A front motor of a small quadcopter sits on the end of this arm, 1,000 of which are needed a year for left and right together. Inward from the rotor axis, M2 screws pass at 30 mm on the arm's line and at 38.9 mm, 4.5 mm to one side; two plates clamp it from 25.8 mm inward. The frame's centre plane, where the opposite arm begins, is 51.3 mm from the rotor, 12.3 mm from the inner screw and 13 degrees from square to the arm. The motor has four M2 screws on a 9 mm circle, at 45 degrees to the arm, a 14 mm base and a shaft clip up to 4 mm across. A soft guard hooks over the pad's two outer diagonals, its lips reaching in to 8.3 mm from the axis on the inner screw's side and 7.1 mm on the other. Thrust is 2.5 N, a crash knock 20 N upward.

One outline should serve both sides, so the arm is a flat piece that can be turned over, with its root holes chamfered on both faces. It is routed from 3 mm phenolic laminate, which is cheap and doesn't conduct.

The shaft is 4.9 mm wide behind the pad and about 5.9 mm at the clamp edge. The knock there gives 20 x 25.8 / 8.8 = 59 MPa, against roughly 100 MPa at break; thrust gives 7 MPa. At the outer screw hole it would be 20 x 30 / 8.0 = 75 MPa without the plates' help.

The root widens round both screws. Their 2.1 mm holes are close, so the screws act as pins, and the butt stops 0.15 mm short of the centre plane. The pad is cut back between its lobes to save weight. The lobes reach 9.5 and 8.0 mm on the diagonals, so 1.2 and 0.9 mm lie under the guard's lips. A 4.5 mm centre hole clears the shaft clip.

The model, in OpenSCAD:

```openscad
// Front arm.

$fn = 96;
eps = 0.01;

WHEELBASE = 125;
FRONT_TRACK = 102.5;
REAR_TRACK = 88.5;
MOTOR_Y = sqrt(pow(WHEELBASE, 2) - pow((FRONT_TRACK + REAR_TRACK) / 2, 2)) / 2;
FRONT_MOTOR = [FRONT_TRACK / 2, -MOTOR_Y];
FRONT_SWEEP = -13;
FRONT_REACH = 30;

function polar(at, length, angle) = at + length * [cos(angle), sin(angle)];

// In an outline: an arc about a point.
function lobe(at, radius) = [at.x, at.y, 0, radius];

FRONT_NUT = polar(FRONT_MOTOR, -FRONT_REACH, FRONT_SWEEP);
FOOT = [12.3, -36];  // inner screw of a front arm, which also holds a canopy foot
ROOT_HOLE = 2.1;  // close holes in the sandwich, so that the screws locate the arms
LEAD_IN = 0.3;  // chamfer at a mouth
ARM_T = 3;
FOOT_LOBE_R = 2.8;
FRONT_EAR = [lobe(FOOT, FOOT_LOBE_R), [16, -37, 4], [17, -27.3, 14]];
MOTOR_CIRCLE = 9;  // four M2 on a 9 mm circle: 1103 to 1204 motors
MOTOR_HOLE = 2.1;
SHAFT_HOLE = 4.5;
WAIST = [-7.8, 2.4, 7];
PAD = [
    [-3.3, -7.2, 0.8], [0, -4.7, 2], [4.3, -7, 0.5], [6.9, -4.4, 0.5], [4.7, 0, 4],
    [7.8, 5.7, 0.5], [5.7, 7.8, 0.5], [0, 4.7, 2], [-3.3, 7.2, 0.8]
];  // the lobes' tips lie under the guard's lips
FRONT_FLARE = [[-25, 2.7, 20], [-25, -2.8, 20]];  // where each edge of the shaft runs into the root
ROOT_GAP = 0.3;  // the front arms face each other across the centre line
ROOT_R = 0.5;
FRONT_BUTT = [-32, -29.3];  // y of the butt's ends
FRONT_ROOT_BAY = [8, -33.5, 2];

function lobe_radius(corner) = len(corner) > 3 ? corner[3] : 0;

// Direction of the side from a to b, tangent to their lobes.
function heading(a, b) =
    let (d = [b.x - a.x, b.y - a.y])
    atan2(d.y, d.x) + asin((lobe_radius(a) - lobe_radius(b)) / norm(d));

// Unit vector to the right of a heading: out of a counterclockwise outline.
function outward(angle) = [sin(angle), -cos(angle)];

// The points of one filleted corner or lobe, between the headings before and after it.
function corner_arc(corner, before, after) =
    let (
        turn = (after - before + 540) % 360 - 180,
        side = sign(turn),
        fillet = corner[2],
        radius = fillet + lobe_radius(corner),
        setback = fillet * tan(abs(turn) / 2),
        centre = polar([corner.x, corner.y], -setback, before) - side * fillet * outward(before),
        steps = max(1, ceil($fn * abs(turn) / 360))
    )
    [for (i = [0:steps]) centre + side * radius * outward(before + turn * i / steps)];

// The face inside a closed run of filleted corners and lobes, joined by straight lines.
module outline(corners) {
    n = len(corners);
    headings = [for (i = [0:n - 1]) heading(corners[i], corners[(i + 1) % n])];
    polygon([
        for (i = [0:n - 1])
            each corner_arc(corners[i], headings[(i + n - 1) % n], headings[i])
    ]);
}

// A place of the frame, [x, y, ...], in the coordinates of the front arm, which lies turned over.
function on_front_arm(at) =
    let (v = [at.x, at.y] - FRONT_MOTOR)
    [
        v.x * cos(FRONT_SWEEP) + v.y * sin(FRONT_SWEEP),
        v.x * sin(FRONT_SWEEP) - v.y * cos(FRONT_SWEEP),
        for (i = [2:1:len(at) - 1]) at[i]
    ];

MOTOR_HOLES = [for (k = [0:3]) polar([0, 0], MOTOR_CIRCLE / 2, 45 + 90 * k)];
FRONT_ARM_HOLES = [on_front_arm(FRONT_NUT), on_front_arm(FOOT)];

module hole(d) {
    translate([0, 0, -eps])
        cylinder(d = d, h = ARM_T + 2 * eps);
}

// A screw hole with a chamfer at both mouths.
module root_hole() {
    r = ROOT_HOLE / 2;
    hole(ROOT_HOLE);
    translate([0, 0, -eps])
        cylinder(r1 = r + LEAD_IN + eps, r2 = r, h = LEAD_IN + eps);
    translate([0, 0, ARM_T - LEAD_IN])
        cylinder(r1 = r, r2 = r + LEAD_IN + eps, h = LEAD_IN + eps);
}

// An arm with the common motor pad; root is its inner end, from the +y edge round to the -y edge.
module arm(flare, root, holes) {
    difference() {
        linear_extrude(ARM_T)
            outline([flare[1], [WAIST.x, -WAIST.y, WAIST[2]], each PAD, WAIST, flare[0], each root]);
        hole(SHAFT_HOLE);
        for (at = MOTOR_HOLES)
            translate(at) hole(MOTOR_HOLE);
        for (at = holes)
            translate(at) root_hole();
    }
}

root = [
    FRONT_EAR[1],
    FRONT_EAR[0],
    FRONT_ROOT_BAY,
    for (y = FRONT_BUTT) [ROOT_GAP / 2, y, ROOT_R],
    FRONT_EAR[2]
];

arm(FRONT_FLARE, [for (corner = root) on_front_arm(corner)], FRONT_ARM_HOLES);
```
